A steel grille stands in a steel fan housing with a 1 mm gap at both sides and below. The gap leaks radio emissions; close it electrically.

From the housing's middle and underside: housing walls have inner faces at x = ±41, the floor's top is at z = 1, and the inside corner radius is 1 mm. The grille reaches to x = ±40, from z = 2 to 82. Its sides bend back with a 1 mm outside radius, so its front is flat only to x = ±39. Its holes begin at x = ±37.1 and z = 4.4 and must stay open. Above z = 82 a lid closes the front.

There is 2.3 mm of room in front of the grille before the ends of a handle. The part goes in from above, after the grille is riveted, and must stay put in the airflow. Supply 32,000 a year.

Conductive foam bridges an uneven gap with little force, and a self-adhesive back holds it on the grille. The adhesive must be an electrically conductive one: the foam meets the grille only through it, and an ordinary one would insulate and leave the gap open to emissions. I take it 2 mm thick, which leaves 0.3 mm to the handle.

The shape is a U, open at the top where the lid closes the front. Its band is 3 mm wide as cut. The outline is 0.8 mm larger than the housing at the sides and below, so the housing squeezes the band to 2.2 mm, about a quarter. That pressure makes the contact with the housing. The lower corners have a 1.8 mm radius, the housing's 1 mm plus the 0.8 mm squeeze, so they compress evenly too.

The inner edges lie at x = ±38.8 and z = 3.2, outside the grille's holes. At the sides the part as drawn falls short: only 0.2 mm of its adhesive lies on the grille's flat front, against 1.2 mm below, too little to hold the foam or to make sure contact. The two upright bands must become 4 mm wide, with their inner edges at x = ±37.8. Then 1.2 mm lies flat there too, the holes stay 0.7 mm clear, and the squeeze at the sides is a fifth. A steel-rule die cuts it, and 3 mm is wide enough to peel and place without tearing.

The part in FreeCAD (millimetres):

```python
"""Grille gasket. As cut: the housing squeezes its band by a quarter."""

import FreeCAD as App
import Part
from FreeCAD import Vector

TM = 1.0
FAN_W = 84
FAN_H = 94
HEADER_H = 12
GRILLE_Y = 12
GASKET_T = 2


def block(xs, ys, zs):
    """A box between these faces."""
    size = [abs(b - a) for a, b in (xs, ys, zs)]
    return Part.makeBox(*size, Vector(min(xs), min(ys), min(zs)))


band, squeeze = 3, 0.8
w, low = FAN_W / 2 - TM + squeeze, TM - squeeze
gasket = block((-w, w), (GRILLE_Y - GASKET_T, GRILLE_Y), (low, FAN_H - HEADER_H))
corners = [
    e for e in gasket.Edges
    if e.BoundBox.ZMax < low + 0.01 and e.BoundBox.XLength < 0.01
]
gasket = gasket.makeFillet(TM + squeeze, corners)
gasket = gasket.cut(block((band - w, w - band), (0, GRILLE_Y), (low + band, FAN_H)))

result = gasket
Part.show(result)
```
